A crank turns slowly on the side of a steel plate inside a lifting robot. Cover it so that loose cables and a mechanic's fingers stay out; reckon with a 50 N push.

Datum is the crank's axis on the plate's face; angles run from forward, up positive. The crank's lug sweeps a radius of 52 mm, and its pin's tip stands 58.6 mm off the plate. A connecting rod and its lever leave toward the rear and move within 122 to 232 degrees.

A steel stop sits on the plate from 13 to 122 degrees, out to a radius of 60 mm. With its screw heads it is 25.1 mm high. The plate has M4 threads at radius 62 mm, at -15 and -60 degrees. We build 400 a year, for dry indoor use.

The guard is a round cap, open toward the plate. Its inner radius of 54.5 mm leaves 2.5 mm to the lug, and its inner height of 60.5 mm leaves 1.9 mm above the pin.

Two cuts shape the wall. Between 122 and 232 degrees it is open to the full inner height for the rod and lever, while the roof carries on above them. That side isn't finger-proof: a hand fits through 110 degrees of open wall, 60.5 mm high, and a mechanic does reach in there. The guard alone misses that need. So the writer of the service instructions is asked to have the lift lowered, any charger unplugged and the battery taken out before the robot's covers come off, and the battery kept out until they are back on. The covers' designer is asked for a label on their outside, 100 × 50 mm, that says so. A loose cable can get in there too, while the robot runs, so the guard alone misses that need as well. The wiring's designer is asked to tie every cable that passes the opening on both sides of it, with so little slack between the ties that a pull by hand leaves it at least 5 mm outside the opening, and as far from the rod and lever wherever they move. From 11 to 124 degrees the wall starts 26 mm up and passes over the stop with 1 mm to spare.

Walls and roof are 2 mm, with a 2 mm radius at the roof's edge. Two lugs, 4 mm thick, take the M4 screws. Printing it in PA12 powder would need neither a mould nor draft, but a PA12 guard fails the 50 N push. Take the roof over the rear opening as a strip 90 mm long and 50 mm wide, and be kind to it by clamping both ends. With E = 1,650 MPa and I = 50 × 2³ / 12 = 33 mm⁴ it bends by 50 × 90³ / (192 × 1,650 × 33) = 3.5 mm. The pin, 30.5 mm from the axis, comes round beneath it with only 1.9 mm free.

So the guard is made of 2 mm sheet steel, with the wall rolled and welded to the roof, the 4 mm lugs welded on and the edges deburred for the cables' sake. Zinc plating keeps rust off. With 44.5 cm³ of steel it weighs 0.35 kg, which is little for two M4 screws. At 210,000 MPa the same strip bends by 0.03 mm, and by 0.11 mm if its ends are merely supported. The model below gives the guard's shape and names its steel. The service instructions, the label and the cable ties are other people's work, and the robot mustn't go into use without them.

CAD program (CadQuery, mm):

```python
"""Crank guard, welded from 2 mm sheet steel with 4 mm lugs, deburred and zinc-plated. Keeps fingers and cables from the drive crank, but for the rod's opening; it stands on the steel plate, Z to the left and Y down, so the brief's angles change sign here."""

import math
import cadquery as cq

PLATE = 19.05
CRANK_STOP = (13, 122)
CRANK_GUARD_R, CRANK_GUARD_H, CRANK_GUARD_OPEN, CRANK_GUARD_LUG_R, CRANK_GUARD_LUGS = 56.5, 62.5, (122, 232), 62, (-15, -60)  # the open sector lets the rod through
HOOD_WALL = 2
THREADS = {3: (0.5, 3.4, 5.5, 2.5), 4: (0.7, 4.5, 7, 3), 5: (0.8, 5.5, 8.5, 4), 6: (1, 6.6, 10, 5), 8: (1.25, 9, 13, 6), 10: (1.5, 11, 16, 8)}


def polar(r, degrees, centre=(0, 0)):
    return (centre[0] + r * math.cos(math.radians(degrees)), centre[1] + r * math.sin(math.radians(degrees)))


def sector(r, start, end):
    return (
        cq.Workplane("XY")
        .lineTo(*polar(r, start))
        .threePointArc(polar(r, (start + end) / 2), polar(r, end))
        .close()
    )


lugs, inside = [polar(CRANK_GUARD_LUG_R, -angle) for angle in CRANK_GUARD_LUGS], CRANK_GUARD_H - HOOD_WALL
over_stop = sector(2 * CRANK_GUARD_R, -CRANK_STOP[1] - 2, 2 - CRANK_STOP[0]).extrude(PLATE + 7)
opening = (
    cq.Workplane("XY")
    .polyline([(0, 0), *[polar(2 * CRANK_GUARD_R, -angle) for angle in CRANK_GUARD_OPEN[::-1]]])
    .close()
    .extrude(inside)
)

piece = (
    cq.Workplane("XY")
    .circle(CRANK_GUARD_R)
    .extrude(CRANK_GUARD_H)
    .faces(">Z")
    .edges()
    .fillet(HOOD_WALL)
    .union(cq.Workplane("XY").pushPoints(lugs).circle(7).extrude(4))
    .cut(cq.Workplane("XY").circle(CRANK_GUARD_R - HOOD_WALL).extrude(inside))
    .cut(opening)
    .cut(over_stop)
    .cut(cq.Workplane("XY").pushPoints(lugs).circle(THREADS[4][1] / 2).extrude(CRANK_GUARD_H))
)

result = piece
```
